Please design the thinnest, topmost section of a telescopic pole. It carries a lamp's head of about 70 g, knuckle included.

It slides in a tube 144 mm long through a mouth with a 3.83 mm bore. Closed, its foot rests 0.3 mm above that tube's foot. A spring sleeve is staked on it from 1 to 21 mm above its own foot by two dimples, 1.5 mm across and 0.2 mm deep, at 4 and 9 mm on the front.

Its top enters a 3.9 mm bore, 7.5 mm deep, in the knuckle. An M2.5 set screw with a chamfered flat end comes from the front, 5.5 mm above the knuckle's lower face. The knuckle must stay clear of the tube's mouth when closed.

The joint at the top bears a 48 N pull and must come apart for service. The section shows when drawn out. Yearly need: 50,000.

A set screw would dent a thin tube, so this section is solid. At 3.8 mm it runs in the 3.83 mm mouth, and it is 2.3 times as stiff in bending as a tube of the same diameter with a 0.25 mm wall.

Closed, the rod must clear 144 mm of tube and fill 7.5 mm of bore. A length of 153.5 mm leaves 2.3 mm between knuckle and mouth.

The set screw needs more than friction against a 48 N pull. Its seat is drilled 2.6 mm across and about 1 mm deep at the point, 2 mm below the rod's top, so that the screw's end sits in the steel. Near the foot, two 1.5 mm holes, 0.6 mm deep, take the sleeve's dimples with depth to spare. All holes are on one side, for one drilling set-up.

Hard-drawn 304 stainless wire is straightened, cut, chamfered 0.3 mm at both ends, drilled and polished.

CAD program (FreeCAD, mm):

```python
"""Top rod."""

from math import radians, tan

import FreeCAD as App
import Part
from FreeCAD import Vector

EDGE = 0.3  # chamfers of turned pieces
SECTION_D = {1: 7.5, 2: 6.5, 3: 5.6, 4: 4.7, 5: 3.8}
SECTION_L = {1: 140, 2: 136, 3: 140, 4: 144, 5: 153.5}  # for 200 to 660 mm of height
STAKE_Z = (4, 9)
STAKE_D = 1.5
STAKE_HOLE_DEEP = 0.6
SET_SCREW_Z = 5.5
DIMPLE_D, DIMPLE_DEEP, DRILL_POINT = 2.6, 0.2, 31  # its drilled seat in the rod
TOP_BORE_DEEP = 7.5


def slope(height, angle):
    return height * tan(radians(angle))


def stake_holes(n):
    return [
        Part.makeCylinder(
            STAKE_D / 2, STAKE_HOLE_DEEP, Vector(0, -SECTION_D[n] / 2, z), Vector(0, 1, 0)
        )
        for z in STAKE_Z
    ]


holes = stake_holes(5)
profile = Part.makePolygon([
    Vector(0, slope(DIMPLE_D / 2, DRILL_POINT), 0),
    Vector(DIMPLE_D / 2, 0, 0),
    Vector(DIMPLE_D / 2, -DIMPLE_D, 0),
    Vector(0, -DIMPLE_D, 0),
    Vector(0, slope(DIMPLE_D / 2, DRILL_POINT), 0),
])
dimple = Part.Face(profile).revolve(Vector(0, 0, 0), Vector(0, 1, 0), 360)
dimple.translate(
    Vector(0, DIMPLE_DEEP - SECTION_D[5] / 2, SECTION_L[5] - TOP_BORE_DEEP + SET_SCREW_Z)
)

rod = Part.makeCylinder(SECTION_D[5] / 2, SECTION_L[5])
rims = [edge for edge in rod.Edges if isinstance(edge.Curve, Part.Circle)]
rod = rod.makeChamfer(EDGE, rims)

result = rod.cut(holes + [dimple])
Part.show(result)
```
